- Front half of a hand-held radio transmitter; it carries all the controls. 3,000 a year.
- Datum: middle of the bottom edge, x across, y up, z out of the face.
- Back half: meets it at z -18, where its lip, 1 mm thick and 1.5 mm high, enters this half 1.2 mm in from the outside; 2.9 mm screws at (±76, 22), (±30, 133). An antenna neck, 11 x 6.4, leaves at the top.
- Stick units: pivots at (±54, 96, -17.2), 54 x 55 plates at z -2.2, a 51.8 mm locating rim, screws ±22.5 and ±23 from the pivot, each in a cup 5.4 mm wide and 5 mm deep that takes a boss.
- Board: face at z -10.2; screws at (±41.5, 27), (±41.5, 56), (±10, 93).
- Display window 70 x 35.5 at y 30.8, in a fascia 127.4 x 54.8; both are 1 mm thick and glued on at z 1, and the fascia keeps the power slider in; keys at x -56 and 52, y 37.5 and 48.5; bind key (-51.7, 14.2); power slider (51.4, 18.3).
- Trim rockers: 3 mm axles at z -8.6, at (±18.6, 92.7) and (±54, 62.8), swing ±7°.
- Above y 122 the face leans back 12°: 6 mm switch bushes (±68.5, 135), (±49, 137.5); 7 mm knob bushes (±17, 145.5).
- Strap eye: screws at (0, 86.7), (0, 98.7).

So many seats in one piece call for a moulding. I choose ABS with a 2.2 mm wall, a tough plastic for a hand-held case. Everything is shaped to open along z, without side cores.

That decides the switch holes. They run along z although the face leans 12°. Through the wall a tilted 6 mm bush needs 6 cos 12° + 2.2 sin 12° = 6.3 mm, so the hole is 6.5 mm.

The stick openings are 52.4 mm and centre each unit by its rim. Four 5 mm bosses round each take the screws. Longer bosses reach z -10.2 for the board and z -18 for the back half.

Each trim rocker hangs between two cheeks whose slots open to the rear; the board then closes them. The ends of the rocker's opening stop it at 7°. A raised surround frames the display and the keys, and raised grips lie under the palms. Outer walls have 1° of draft.

The part in CadQuery (millimetres):

```python
"""Front shell."""

import math
import cadquery as cq

DRAFT = 1.0


def sin(degrees):
    return math.sin(math.radians(degrees))


def cos(degrees):
    return math.cos(math.radians(degrees))


def tan(degrees):
    return math.tan(math.radians(degrees))


def four(x, y):
    return [(x, y), (-x, y), (-x, -y), (x, -y)]


def pairs(*places):
    return [(side * x, y) for x, y in places for side in (-1, 1)]


WALL = 2.2
SEAM = -18
BEVEL_W = 4
BEVEL_H = 5
LIP_H = 1.5
LIP_T = 1
CASE_TOP, SLOPE_Y, SLOPE = 157, 122, 12
CASE_HALF = [(74.5, 0, 3), (87, 12.5, 3), (87, 129, 3), (77, 147, 3), (36, 152, 2), (28.5, CASE_TOP, 2)]
BROW_HALF, BROW_H = [(28, 114, 2), (36, 121, 2), (36, 150, 2), (28, 156.2, 2)], 1.2
SURROUND_HALF, FASCIA_Z, FASCIA_T = [(57.5, 1, 2), (68, 11, 2), (68, 58.5, 2), (44.5, 58.5, 2), (40.5, 63.5, 2)], 1, 1
FASCIA_HALF = [(55, 5, 1), (63.7, 13, 1), (63.7, 55.3, 1), (44, 55.3, 1), (40, 59.8, 1)]
PANEL_HALF, PANEL_H = [(6.4, 74.7, 0), (16, 71.5, 0), (20, 65, 0), (33.5, 65, 0), (37, 70, 0), (26, 82, 0), (17.6, 78.7, 0), (13, 82.7, 0), (13, 95.5, 0),
                       (15, 102.7, 0), (26, 105.5, 0), (27, 108, 0), (23, 112.4, 0), (15, 112.4, 0), (13.5, 110.7, 0)], 0.7
GRIP, GRIP_H, GRIP_SEAM = [(74, 23.5, 2), (77, 21.5, 2), (90, 18.5, 0), (90, 99.5, 0), (84.5, 99.5, 0), (83, 85, 20), (74, 72, 3)], 0.5, 0.5
FOOT_X = 56
FOOT_W = 10
FOOT_H = 1.6
FOOT_FRONT = -3
FOOT_DRAFT = 0.6
GIMBAL_X, GIMBAL_Y, GIMBAL_HOLE, RING_H = 54, 96, 52.4, 2.4
LCD_Y = 30.8
LCD_WINDOW = (70, 35.5)
KEY_W = 8
KEY_H = 4.2
KEY_SLANT = 2.6
PLAY = 0.2
CUT_PLAY = 0.35
LEFT_KEYS, RIGHT_KEYS = [(-56, 48.5), (-56, 37.5)], [(52, 48.5), (52, 37.5)]
BIND, BIND_D, BIND_WELL = (-51.7, 14.2), 6.4, 14
SLIDER = (51.4, 16.3)
SLIDER_SIZE = (9.4, 16.8)
SLIDER_TRAVEL = 4
SLIDER_STEM = 5.8
SLIDER_WING = 1.3
SLIDE_SWITCH, SLIDER_SEAT = (SLIDER[0], SLIDER[1] + SLIDER_TRAVEL / 2), FASCIA_Z - 1.4
TRIMS = [(-18.6, 92.7, 90), (18.6, 92.7, 90), (-GIMBAL_X, 62.8, 0), (GIMBAL_X, 62.8, 0)]
TRIM_ARROW = (7.3, 2, 2.4)
TRIM_W = 4.2
TRIM_FIN = 9
TRIM_SWING = 7
TRIM_PIVOT_D = 3
CHEEK_T = 1.4
TOGGLES = [(-68.5, 135), (-49, 137.5), (49, 137.5), (68.5, 135)]
TOGGLE_HOLE = 6.5
KNOBS = pairs((17, 145.5))
POT_HOLE = 7.6
EYE_Y = 92.7
EYE_PITCH = 12
NECK = (11, 6.4)
BOSS_D = 5
PILOT = 1.7
SMALL_HOLE = 2.4
CASE_BOSS_D = 6.4
CASE_PILOT = 2.3
CASE_SCREWS = pairs((76, 22), (30, 133))
MAIN_Z = -10.2
MAIN_SCREWS = pairs((41.5, 27), (41.5, 56), (10, 93))
TRIM_Z = MAIN_Z + TRIM_PIVOT_D / 2 + 0.1
DISH_SIZE = (54, 55)
CUPS, CUP_H = four(22.5, 23), 5


def both_sides(half):
    """A whole outline from its right half."""
    return half + [(-x, y, r) for x, y, r in reversed(half)]


def oblong(w, h, r=0.0, x=0.0, y=0.0):
    return [(x + dx, y + dy, r) for dx, dy in four(w / 2, h / 2)]


def outline(corners, inset=0.0, z=0.0):
    """The wire along the rounded corners, drawn in by inset, at height z."""
    if sum(a[0] * b[1] - b[0] * a[1] for a, b in zip(corners, corners[1:] + corners[:1])) < 0:
        corners = corners[::-1]
    points, ends, edges = [cq.Vector(x, y, z) for x, y, _ in corners], [], []
    for k, (*_, r) in enumerate(corners):
        come, go = (points[k] - points[k - 1]).normalized(), (points[(k + 1) % len(points)] - points[k]).normalized()
        turn = math.atan2(come.cross(go).z, come.dot(go))
        corner = points[k] + cq.Vector(0, 0, 1).cross(come + go) * (inset / (1 + come.dot(go)))
        reach = r and max(r - inset * math.copysign(1, turn), 0.3 * r) * abs(math.tan(turn / 2))
        ends.append((corner - come * reach, come, corner + go * reach))
    for (start, come, end), following in zip(ends, ends[1:] + ends[:1]):
        if (end - start).Length > 1e-6:
            edges.append(cq.Edge.makeTangentArc(start, come, end))
        edges.append(cq.Edge.makeLine(end, following[0]))
    return cq.Wire.assembleEdges(edges)


def stepped(corners, *levels):
    """A solid through levels (z, inset) of one outline: drafted walls, bevels and steps."""
    return cq.Workplane(obj=cq.Solid.makeLoft([outline(corners, inset, z) for z, inset in levels], True))


def drafted(corners, z0, z1, draft=DRAFT, inset=0.0):
    """A wall or pad that has its size at z0 and narrows toward z1."""
    return stepped(corners, (z0, inset), (z1, inset + abs(z1 - z0) * tan(draft)))


def prism(corners, z0, z1, inset=0.0):
    """A straight-walled solid from z0 to z1."""
    return cq.Workplane(obj=outline(corners, inset, z0)).toPending().extrude(z1 - z0)


def turned(profile):
    """A profile of (radius, z), revolved about z."""
    return cq.Workplane("XZ").polyline(profile).close().revolve(360, (0, 0, 0), (0, 1, 0))


def post(d, z0, z1, draft=DRAFT):
    """A round boss or core pin that has its size at z0 and narrows toward z1."""
    return turned([(0, z0), (d / 2, z0), (d / 2 - abs(z1 - z0) * tan(draft), z1), (0, z1)])


def at(places, tool):
    """Copies of a solid at points or locations."""
    return cq.Workplane().pushPoints(places).eachpoint(lambda place: tool.val().moved(place))


def on_slope(corners):
    """Corners on the transmitter's face, as they lie in the plane of its sloping top."""
    return [(x, (y - SLOPE_Y) / cos(SLOPE), *rest) for x, y, *rest in corners]


SLOPED = cq.Location((0, SLOPE_Y, 0), (1, 0, 0), -SLOPE)


def under_slope(height):
    """All that lies under the sloping top, raised by height."""
    return at([SLOPED], cq.Workplane(origin=(0, 0, height - 80)).box(300, 400, 80, centered=(True, True, False)))


def front_skin(wall=0.0):
    """The front shell's bevelled body with its sloping top; with wall, the room inside it."""
    case, lean, flat = both_sides(CASE_HALF), (-SEAM - BEVEL_H) * tan(DRAFT), BEVEL_W + 0.45 * wall
    top = stepped(on_slope(case), (-wall - 50, flat + lean - 50 * BEVEL_W / BEVEL_H), (-wall, flat + lean + 0.1))
    return (
        stepped(case, (SEAM - (wall > 0), wall), (-BEVEL_H - 0.4 * wall, wall + lean), (-wall, flat + lean))
        .intersect(at([SLOPED], top))
    )


def front_body(wall=0.0):
    """The skin with the brow for the knobs and the display's surround."""
    top = FASCIA_Z - wall if wall else FASCIA_Z + FASCIA_T
    return (
        front_skin(wall)
        .union(drafted(both_sides(BROW_HALF), -14, 4, 6, wall).intersect(under_slope(BROW_H - wall)))
        .union(stepped(both_sides(SURROUND_HALF), (-6, wall), (top - 1, wall + 0.5), (top, wall + 1.5)))
    )


def neck_notch(toward):
    """The half of the antenna stub's hole that lies in one shell."""
    return drafted(oblong(NECK[0] + 2 * PLAY, 8, 0, 0, CASE_TOP - 2), SEAM, SEAM + toward * (NECK[1] / 2 + 0.1))


def feet(end):
    """The halves of the two feet that lie on one shell, from the seam to end."""
    foot = drafted(oblong(FOOT_W, FOOT_H + 5, 0.8), SEAM, end, FOOT_DRAFT)
    return at(pairs((FOOT_X, (5 - FOOT_H) / 2)), foot)


def slider_track(grow=0.0):
    """The recess under the fascia in which the power slider's wings run, or with grow the wall round it."""
    track = oblong(SLIDER_SIZE[0] + 2 * (SLIDER_WING + PLAY), SLIDER_SIZE[1] + SLIDER_TRAVEL + 2 * PLAY, 1.5, *SLIDE_SWITCH)
    return drafted(track, SLIDER_SEAT - 0.05 - grow, FASCIA_Z + 0.5, -DRAFT, -grow)


def key_outline(slant):
    return [(x + slant * math.copysign(KEY_SLANT / 2, y), y, 0.6) for x, y in four(KEY_W / 2, KEY_H / 2)]


def arrow(start, length, width, z):
    """A triangle sunk in the face at z, pointing along x."""
    return drafted([(start, -width / 2, 0), (start + length, 0, 0), (start, width / 2, 0)], z, z - 0.3, 20)


GIMBAL_CENTRES = pairs((GIMBAL_X, GIMBAL_Y))
GIMBAL_SCREWS = [(x + dx, y + dy) for x, y in GIMBAL_CENTRES for dx, dy in CUPS]
EYE_SCREWS = [(0, EYE_Y + side * EYE_PITCH / 2) for side in (-1, 1)]
TRIM_PLACES = [cq.Location((x, y, 0), (0, 0, 1), turn) for x, y, turn in TRIMS]
TRIM_ENDS = [place * cq.Location((0, 0, 0), (0, 0, 1), turn) for place in TRIM_PLACES for turn in (0, 180)]

# bears one pivot of a trim rocker
cheek = drafted(oblong(6.6, CHEEK_T + 0.2, 0, 0, TRIM_W / 2 + 0.1 + CHEEK_T / 2 + 0.1), -1.5, MAIN_Z, 0.6).cut(
    cq.Workplane("XZ").center(0, TRIM_Z - 2).slot2D(4 + TRIM_PIVOT_D + 0.1, TRIM_PIVOT_D + 0.1, 90).extrude(-6)
)

shell = front_body()
for side in (-1, 1):  # palm grips, each with a seam round it
    grip = [(side * x, y, r) for x, y, r in GRIP]
    shell = shell.cut(drafted(grip, SEAM + 3, 2, -DRAFT, -GRIP_SEAM / 2).cut(front_skin(GRIP_SEAM)))
    shell = shell.union(front_skin(-GRIP_H).intersect(drafted(grip, SEAM, 2)))

# gimbal rings, each with a brow
ring = turned([(0, -6), (32.4, -6), (30.2, 0.3), (28.4, RING_H), (0, RING_H)])
brow = turned([(0, -5), (31.6, -5), (30.2, 0.2), (29.2, 1), (0, 1)]).translate((0, 2.5, 0))
shell = (
    shell.union(at(GIMBAL_CENTRES, ring))
    .union(at(GIMBAL_CENTRES, brow))
    .union(drafted(both_sides(PANEL_HALF), -0.3, PANEL_H, 25))
    .union(feet(FOOT_FRONT))
    .cut(front_body(WALL))
    .union(slider_track(1.5))
    .cut(stepped(both_sides(CASE_HALF), (SEAM - 1, WALL - LIP_T - 0.1), (SEAM + LIP_H + 0.2, WALL - LIP_T - 0.05)))
    .cut(neck_notch(1))
)

# gimbal seats and openings
seat = drafted(oblong(DISH_SIZE[0] + 0.8, DISH_SIZE[1] + 0.8, 4.8), -6, -WALL)
opening = turned([(0, -3), (GIMBAL_HOLE / 2, -3), (GIMBAL_HOLE / 2, -1), (GIMBAL_HOLE / 2 + 0.2, 1.2), (27.4, RING_H), (0, RING_H)])
shell = shell.cut(at(GIMBAL_CENTRES, seat)).cut(at(GIMBAL_CENTRES, opening))

# display recess, with the bind button's guard
guard = turned([(BIND_WELL / 2 - 1.4, FASCIA_Z), (BIND_WELL / 2, FASCIA_Z), (BIND_WELL / 2 - 0.1, 2.6), (BIND_WELL / 2 - 1.1, 2.6)])
rib_places = [cq.Location((*BIND, 0), (0, 0, 1), turn) for turn in (30, 150, 270)]
shell = (
    shell.cut(prism(both_sides(FASCIA_HALF), FASCIA_Z, FASCIA_Z + 2, -CUT_PLAY))
    .cut(slider_track())
    .union(at([BIND], guard))
    .union(at(rib_places, drafted(oblong(3.4, 1.2, 0, 4.6), FASCIA_Z, 2)))
)

# bosses
for places, d, pilot, top, end, floor in ((GIMBAL_SCREWS, BOSS_D, PILOT, -1.8, -WALL - CUP_H, -1.6), (MAIN_SCREWS, BOSS_D + 0.2, PILOT, -1, MAIN_Z, -3),
                                          (CASE_SCREWS[:2], CASE_BOSS_D, CASE_PILOT, -1.8, SEAM, -5), (CASE_SCREWS[2:], CASE_BOSS_D, CASE_PILOT, -2.6, SEAM, -5)):
    shell = shell.union(at(places, post(d, top, end, 0.6))).cut(at(places, post(pilot + 0.1, end, floor, 0.6)))
shell = shell.union(at(TRIM_ENDS, cheek)).cut(at(TRIM_ENDS, arrow(*TRIM_ARROW, 0)))

# openings for the display, keys, trims, switches, knobs and the strap eye's screws
trim_slot = oblong(TRIM_FIN / cos(TRIM_SWING) - 2 * TRIM_Z * tan(TRIM_SWING), TRIM_W + 2 * PLAY)  # its ends stop the rocker
shell = (
    shell.cut(prism(oblong(LCD_WINDOW[0] - 2, LCD_WINDOW[1] - 2, 1, 0, LCD_Y), -WALL, 3))
    .cut(at(LEFT_KEYS, prism(key_outline(-1), -WALL, 3, -PLAY)))
    .cut(at(RIGHT_KEYS, prism(key_outline(1), -WALL, 3, -PLAY)))
    .cut(prism(oblong(SLIDER_STEM + 2 * PLAY, SLIDER_STEM + SLIDER_TRAVEL + 2 * PLAY, 0, *SLIDE_SWITCH), -WALL, 3))
    .cut(at(TRIM_PLACES, prism(trim_slot, -WALL, 3)))
)
for places, d in (([BIND], BIND_D + 2 * PLAY), (EYE_SCREWS, SMALL_HOLE)):
    shell = shell.cut(cq.Workplane(origin=(0, 0, -WALL)).pushPoints(places).circle(d / 2).extrude(3 + WALL))
for places, d, height in ((TOGGLES, TOGGLE_HOLE, 0), (KNOBS, POT_HOLE, BROW_H)):
    centres = [(x, y + (height - WALL / 2) * sin(SLOPE)) for x, y in places]
    shell = shell.cut(cq.Workplane(origin=(0, 0, -12)).pushPoints(centres).circle(d / 2).extrude(14))

result = shell
```
